This is the fixed foot of a floor-mounted robot arm. Datum: centre of the floor face, z up, y rearward, angles from x, mm.
- Floor: holes for M20 anchors at (±268, ±225) and (±225, ±268). Only four anchors are fitted, one at each corner, at (±268, ±225), and they carry the whole load.
- Slewing reducer: face at z 205 out to radius 165, with a 160 recess to centre it; twelve M16 on radius 125, from 15°. Its grease sinks out at radius 100, and must leave sideways through an M16 x 1.5 plug.
- Cable pipe: 90 bore, seat at z 210, four M6 on radius 58, at 45°.
- Stop plate at z 205: five M16 on radius 278, 70° to 110°.
- Cable panel 378 x 166 at y 309, centre z 89: M6 at x ±179, z 15, 89, 163, and x ±60, z 15, 163.
- Cable clamp and earth bar inside, at y 150: M6 at x -60, z 36 and 88; x -42 and 50, z 134.
- Zero mark: flat at x 278, z 202.
- Crash loads: 49 kN m overturning, 23 kN m twist.
- Turning parts sweep above z 209 from radius 165 to 220, and above z 238 further out.
- 3,000 a year.

The foot needs mass, stiffness and many faces at different heights, so I cast it in grey iron over one core, open to the floor. A drum carries the reducer, and two crossed blocks spread its load to the corners. Walls start at 15 mm. The foot is 30 thick under the anchor heads.

The roof is 35 thick. The reducer's M16 holes are drilled 31 deep, and the drill's point would use up the last 4. They stand in grease, so a ring cast under the roof adds 8 there and keeps them blind.

A groove 8 wide and 4 deep at radius 100 gathers the grease, and a short drop and a cross hole lead it to the plug. A 5 mm high spigot centres the reducer, and its top also seats the pipe. The rear is a box with a 336 x 126 window, through which a hand reaches the clamp and the earth bar. Top, underside and rear face are milled, so the castings carry 3 mm of stock there. Four tapped holes in the top hold the piece on the mill and are plugged later.

The part in CadQuery (millimetres):

```python
"""Base."""

import math
import cadquery as cq

STOCK = 3  # on the machined faces of castings
DRAFT = 2
PLAY = 0.02  # a side, off the spigots that centre a joint
LEAD_IN = 0.8  # on the castings' bores and spigots
PITCH = {4: 0.7, 5: 0.8, 6: 1, 8: 1.25, 10: 1.5, 12: 1.75, 16: 2, 20: 2.5}
CLEARANCE = {4: 4.5, 5: 5.5, 6: 6.6, 8: 9, 10: 11, 12: 13.5, 16: 17.5, 20: 24}
SPOT_FACE = {4: 8, 5: 10, 6: 11, 8: 15, 10: 18, 12: 20, 16: 26, 20: 40}
BASE_TOP, BASE_ROOF, BASE_WALL = 205, 170, 15
FOOT, FOOT_TOP = (592, 606), 32
FRONT_BLOCK, SIDE_BLOCK, BLOCK_TOP = (328, 614), (604, 348), 158
BASE_DRUM = [(0, 20), (286, 20), (279, 150, 10), (254, 166, 12), (248, 200, 22), (222, 204), (172, 204), (170, BASE_TOP + STOCK), (0, BASE_TOP + STOCK)]
ROOF_RING = [(144, BASE_ROOF, 6), (138, BASE_ROOF - 8, 6), (112, BASE_ROOF - 8, 6), (106, BASE_ROOF, 6)]  # keeps the holes of J1's carrier screws blind, for they stand in grease
BASE_ROOM = [(0, -STOCK), (270, -STOCK), (264, 138, 12), (225, BASE_ROOF, 30), *ROOF_RING, (0, BASE_ROOF)]
ANCHOR = (268, 225)  # and mirrored about the diagonal
DATUM_PAD = (56, 68)
BASE_MARK = (278, 202)  # radius, top of its lug
BASE_REAR, REAR_BLOCK = 309, (380, 178)  # the connector plate's face; width and top of the box behind it
BASE_WINDOW = (336, 126)
BOX = (378, 166)
BOX_Z = 89
PIPE_R = 45
GALLERY_R, GALLERY, OUTLET_BEARING, OUTLET_FACE, OUTLET_Z = 100, (8, 4), 150, 257, 186
GALLERY_WIDTH, GALLERY_DEPTH = GALLERY[0], GALLERY[1]
LUG_Y, BASE_CLAMP, EARTH_BAR_AT = 150, (-60, 62), (4, 134)  # the trunk's clamp and the earth bar face the window
BASE_LUG = [(-82, 20, 8), (-38, 20, 8), (-34, 116, 8), (64, 116, 8), (68, BASE_ROOF + 6), (-88, BASE_ROOF + 6)]
STOP_ARC = 278
STOP_SCREW_STEP = 10
STOP_PAD, STOP_PAD_Y = (268, 80), 262
CLAMP_HOLES = 52


def polar(radius, angle):
    return radius * math.cos(math.radians(angle)), radius * math.sin(math.radians(angle))


def rounded(plane, corners):
    """A closed outline through corners (x, y) or (x, y, radius)."""
    drawn = cq.Workplane(plane)
    for k, (x, y, *radius) in enumerate(corners):
        here, size = cq.Vector(x, y), radius[0] if radius else 0
        back, ahead = ((cq.Vector(*corners[j % len(corners)][:2]) - here).normalized() for j in (k - 1, k + 1))
        half = back.getAngle(ahead) / 2
        run = size / math.tan(half)
        start, end = here + back * run, here + ahead * run
        drawn = drawn.lineTo(start.x, start.y) if k else drawn.moveTo(start.x, start.y)
        if size:
            middle = here + (back + ahead).normalized() * (size / math.sin(half) - size)
            drawn = drawn.threePointArc((middle.x, middle.y), (end.x, end.y))
    return drawn.close()


def slab(size, centre, corner, start, end, edge=0, draft=0):
    """A rounded rectangle extruded upwards. edge rounds the top rim."""
    outline = cq.Sketch().rect(*size).vertices().fillet(corner)
    body = cq.Workplane("XY", origin=(*centre, start)).placeSketch(outline).extrude(end - start, taper=draft)
    return body.faces(">Z").edges().fillet(edge) if edge else body


def turned(profile):
    """A profile of (radius, z) corners revolved about Z."""
    plane = cq.Plane(origin=(0, 0, 0), xDir=(-1, 0, 0), normal=(0, 1, 0))
    return rounded(plane, profile).revolve(360, (0, 0, 0), (0, 1, 0))


def blend(body, feature, radius):
    """Joins a feature to the body and fillets the seam that it makes."""
    rims = cq.Compound.makeCompound(body.edges().vals() + feature.edges().vals())
    return (
        body.union(feature)
        .edges()
        .filter(lambda e: cq.Vertex.makeVertex(*e.positionAt(0.5).toTuple()).distance(rims) > 1e-3)
        .fillet(radius)
    )


def tapped(mouths, size, thread, depth=None, pitch=None):
    """Tapped holes at a workplane's points: the thread, then the core hole."""
    pitch = pitch or PITCH[size]
    return mouths.cboreHole(size - pitch, size, thread, depth or thread + 2.5 * pitch)


def level(z):
    return cq.Workplane("XY", origin=(0, 0, z))


def rear(y):
    """Faces +Y, with z along its x and x along its y."""
    return cq.Workplane("ZX", origin=(0, y, 0))


ANCHORS = [(a * u, b * v) for u, v in (ANCHOR, ANCHOR[::-1]) for a in (-1, 1) for b in (-1, 1)]
BOX_SCREWS = [(side * u, v) for side in (-1, 1) for u, row in ((179, (-74, 0, 74)), (60, (-74, 74))) for v in row]
EARTH_BAR_SCREWS = [(-46, 0), (46, 0)]


def base_skin():
    body = slab(FRONT_BLOCK, (0, 0), 18, -STOCK, BLOCK_TOP, 10, 1.2)
    body = body.union(slab(SIDE_BLOCK, (0, 0), 22, -STOCK, BLOCK_TOP + 4, 14, 1.2))
    body = blend(body, turned(BASE_DRUM), 5)
    body = blend(body, slab(FOOT, (0, 0), 24, -STOCK, FOOT_TOP, 6, DRAFT), 3)
    return (
        body.union(turned([(0, BASE_TOP), (84, BASE_TOP), (83, BASE_TOP + 8), (0, BASE_TOP + 8)]))
        .union(slab((DATUM_PAD[0], 20), (0, 6 - FRONT_BLOCK[1] / 2), 4, -STOCK, DATUM_PAD[1], 1.5, 1.2))
        .union(slab((60, 84), (BASE_MARK[0] - 12, 0), 10, 140, BASE_MARK[1], 6, DRAFT))
        .union(slab((50, 40), (OUTLET_FACE - 24, 0), 6, 150, BASE_MARK[1], 3, DRAFT).rotate((0, 0, 0), (0, 0, 1), OUTLET_BEARING))
        .union(slab((REAR_BLOCK[0], 168), (0, BASE_REAR - 84), 12, -STOCK, REAR_BLOCK[1], 8, 1.2))
        .union(slab(STOP_PAD, (0, STOP_PAD_Y), 12, 170, BASE_TOP + STOCK, 2, DRAFT))
        .union(slab((REAR_BLOCK[0] + 2, 24), (0, BASE_REAR + STOCK - 12), 4, -STOCK, REAR_BLOCK[1] - 3))
    )


def base_hollow():
    room = turned(BASE_ROOM)
    for size in ((FRONT_BLOCK[0] - 2 * BASE_WALL, FRONT_BLOCK[1] - 2 * BASE_WALL - 6), (SIDE_BLOCK[0] - 2 * BASE_WALL, SIDE_BLOCK[1] - 2 * BASE_WALL)):
        room = room.union(slab(size, (0, 0), 22, -STOCK, BLOCK_TOP - BASE_WALL, 10, DRAFT))
    lug = rounded(cq.Plane.named("XZ", origin=(0, LUG_Y, 0)), BASE_LUG).extrude(22)
    window = (
        cq.Workplane("XZ", origin=(0, 270, BOX_Z))
        .placeSketch(cq.Sketch().rect(*BASE_WINDOW).vertices().fillet(20))
        .extrude(-(BASE_REAR + 10 - 270))
    )
    return (
        room.union(slab((REAR_BLOCK[0] - 2 * BASE_WALL, 130), (0, 225), 10, -STOCK, REAR_BLOCK[1] - BASE_WALL, 6, 1.2))
        .cut(lug)
        .union(window)
        .union(level(BASE_ROOF - 10).circle(PIPE_R - STOCK).extrude(BASE_TOP - BASE_ROOF + 20))
    )


part = base_skin().cut(base_hollow())

# Milled flats
part = (
    part.cut(level(-STOCK).rect(620, 644).extrude(STOCK))
    .cut(cq.Workplane("XZ", origin=(0, BASE_REAR, BOX_Z - 2)).rect(BOX[0] + 26, BOX[1] + 20).extrude(-STOCK))
    .cut(level(BASE_TOP).center(0, STOP_PAD_Y).rect(STOP_PAD[0] + 22, STOP_PAD[1] + 28).extrude(STOCK))
)

# J1's seat and spigot, the pipe's bore and the gallery
SPIGOT_R, SPIGOT_TOP = 80 - PLAY, BASE_TOP + 5
part = (
    part.cut(
        turned(
            [
                (SPIGOT_R, BASE_TOP),
                (190, BASE_TOP),
                (190, BASE_TOP + 8),
                (0, BASE_TOP + 8),
                (0, SPIGOT_TOP),
                (SPIGOT_R - LEAD_IN, SPIGOT_TOP),
                (SPIGOT_R, SPIGOT_TOP - LEAD_IN),
            ]
        )
    )
    .cut(
        turned(
            [
                (0, BASE_ROOF - 4),
                (PIPE_R, BASE_ROOF - 4),
                (PIPE_R, SPIGOT_TOP - LEAD_IN),
                (PIPE_R + LEAD_IN, SPIGOT_TOP),
                (0, SPIGOT_TOP),
            ]
        )
    )
    .cut(
        level(BASE_TOP)
        .circle(GALLERY_R + GALLERY_WIDTH / 2)
        .circle(GALLERY_R - GALLERY_WIDTH / 2)
        .extrude(-2 * GALLERY_DEPTH if GALLERY_WIDTH == 4 else -GALLERY_DEPTH)
    )
)

# Anchors, spot-faced from above the foot
part = part.copyWorkplane(level(FOOT_TOP + 1)).pushPoints(ANCHORS).cboreHole(CLEARANCE[20], SPOT_FACE[20], 3, FOOT_TOP + 3)

# Screws
part = tapped(part.copyWorkplane(level(BASE_TOP)).polarArray(125, 15, 360, 12), 16, 26)
part = tapped(part.copyWorkplane(level(SPIGOT_TOP)).polarArray(58, 45, 360, 4), 6, 12)
part = tapped(part.copyWorkplane(level(BASE_TOP)).polarArray(STOP_ARC, 90 - 2 * STOP_SCREW_STEP, 4 * STOP_SCREW_STEP, 5), 16, 28)
part = tapped(part.copyWorkplane(rear(BASE_REAR)).pushPoints([(BOX_Z + v, u) for u, v in BOX_SCREWS]), 6, 12)
LUG_SCREWS = [(BASE_CLAMP[0], BASE_CLAMP[1] + side * CLAMP_HOLES / 2) for side in (-1, 1)]
LUG_SCREWS += [(EARTH_BAR_AT[0] + u, EARTH_BAR_AT[1] + v) for u, v in EARTH_BAR_SCREWS]
part = tapped(part.copyWorkplane(rear(LUG_Y)).pushPoints([(v, u) for u, v in LUG_SCREWS]), 6, 14)
part = tapped(part.copyWorkplane(level(BASE_TOP - 1)).polarArray(205, 45, 360, 4), 10, 9, depth=38, pitch=1)  # plugged afterwards

# J1's outlet
J1_OUTLET = cq.Plane(origin=(*polar(OUTLET_FACE, OUTLET_BEARING), OUTLET_Z), xDir=(0, 0, 1), normal=(*polar(1, OUTLET_BEARING), 0))
part = tapped(part.copyWorkplane(cq.Workplane(J1_OUTLET)).pushPoints([(0, 0)]), 16, 14, depth=OUTLET_FACE - GALLERY_R + 10, pitch=1.5)
part = part.copyWorkplane(level(BASE_TOP)).pushPoints([polar(GALLERY_R, OUTLET_BEARING)]).hole(12, BASE_TOP - OUTLET_Z)

result = part
```
